An aluminium camera mast stands upright on a robot's steel torso. It needs a foot that joins the two and lets the mast be taken off complete. All positions are from the mast's axis.

- Mast: 90 × 90 mm profile, 1.5 m long. Its lower end has four M12 threads, 30 mm deep, at ±22.5 mm both ways.
- Torso: a flat plate, 144 × 300 mm, with four M12 threads at ±35 mm across and ±80 mm along. They are 20 mm deep and are reached from above with the mast in place.
- The foot must lie flat on that plate.
- A push by hand at the mast's top puts up to 300 N m on the foot, in any direction.
- Indoors. 20 a year.

Two sets of four screws meet in this plate: one goes up into the mast and one down into the torso. The first set has to vanish into the underside, and that settles the thickness. An M12 head is 12 mm high, so 20 mm of S235 takes a 13 mm counterbore and keeps 7 mm under the head.

The outline is 110 × 200 mm, which leaves 20 mm from the outer screws to each edge. Their heads stand 26 mm clear of the mast, enough for a hexagon key.

Across the narrow way, 300 N m pulls each torso screw with 300 / 0.07 / 2 = 2.1 kN. Each mast screw sees 3.3 kN. Both are light work for M12.

The plate is laser-cut, then drilled and counterbored. All eight holes are 14 mm, so one drill serves both sets. Corners of 8 mm radius and tumbled edges suit hands and paint.

CAD program (CadQuery, mm):

```python
"""Mast foot."""

import cadquery as cq

MAST_SLOT = 22.5
MAST_FOOT = (110, 200, 20)

wide, deep, thick = MAST_FOOT

result = (
    cq.Workplane("XY")
    .box(wide, deep, thick, centered=(True, True, False))
    .edges("|Z")
    .fillet(8)
    # eye bolts in these lift the torso, before the mast goes on
    .faces("<Z")
    .workplane(origin=(0, 0, 0))
    .rarray(wide - 40, deep - 40, 2, 2)
    .hole(14)
    # counterbores
    .faces("<Z")
    .workplane(origin=(0, 0, 0))
    .rarray(2 * MAST_SLOT, 2 * MAST_SLOT, 2, 2)
    .cboreHole(14, 20, 13)
)
```
